Users lock a lamp's joint with this screw, by finger and thumb. There are three joints to a lamp, so 4,500 a year. Depths are from the face that presses on the joint.

- First comes a washer 1.2 mm thick and 14 mm across, then a joint half 11 mm thick with a 6.2 mm hole.
- The M6 x 1 thread in the far half starts 12.45 mm down and ends at 23.2 mm, where the screw must not show.
- A hand torque of 1.5 N m has to give about 1.1 kN of pull. A turn and a half back frees the joint, and the screw must come right out for assembly.
- The joint's necks, up to 17.5 mm across, turn below it with their axis 12.2 mm down. The grip must clear them.

It is in full view and is handled daily in a dry room.

A comfortable grip and a sound thread in one piece suggest a forging. I use brass CW617N, forged with the wings in the parting plane, with the shank then turned and threaded, and nickel plate it to match a bright lamp.

The wings span 36 mm. At their tips' centres, 12.5 mm from the axis, 1.5 N m takes 60 N from finger and thumb. They are 3 mm thick with well-rounded edges, and start 2 mm above the pressing face, so they pass well clear of the necks. The hub is 12 mm across and fits on the washer.

The shank is 22 mm long, which puts 9.5 mm into the tapped hole and stays 1.2 mm short of the far face. The lowest 13 mm is threaded. That is 3.5 mm more than is engaged, so the screw never runs out of thread before it clamps. At 1,140 N the M6 section of 20 mm² sees 57 MPa.

The model, in CadQuery:

```python
"""Wing screw."""

import math

import cadquery as cq

pivot_thread = 6
hub_d = 12
hub_h = 10.5
wing_span, wing_t, wing_h, wing_root, ear_r = 36, 3, 15, 2, 5.5
shank_length = 22
thread_lead = 0.6


def wing_head():
    """The domed hub and its two ears, standing on z = 0."""
    r = hub_d / 2

    def ear_point(angle):
        a = math.radians(angle)
        return (
            wing_span / 2 - ear_r + ear_r * math.cos(a),
            wing_h - ear_r + ear_r * math.sin(a),
        )

    ears = (
        cq.Workplane("XZ")
        .moveTo(r / 2, hub_h - 4)
        .lineTo(r / 2, wing_root)
        .lineTo(r + 1, wing_root)
        .lineTo(*ear_point(-60))
        .threePointArc(ear_point(40), ear_point(140))
        .close()
        .extrude(wing_t / 2, both=True)
        .faces("|Y")
        .edges()
        .fillet(wing_t / 2 - 0.2)
        .mirror("YZ", union=True)
    )
    dome = (
        cq.Workplane("XZ")
        .lineTo(r, 0)
        .lineTo(r, hub_h - r)
        .threePointArc(
            (r * math.sqrt(0.5), hub_h - r + r * math.sqrt(0.5)), (0, hub_h)
        )
        .close()
        .revolve(360, (0, 0), (0, 1))
    )
    return dome.union(ears)


shank = (
    cq.Workplane("XY")
    .circle(pivot_thread / 2)
    .extrude(-shank_length)
    .faces("<Z")
    .edges()
    .chamfer(thread_lead)
)

result = wing_head().union(shank)
```
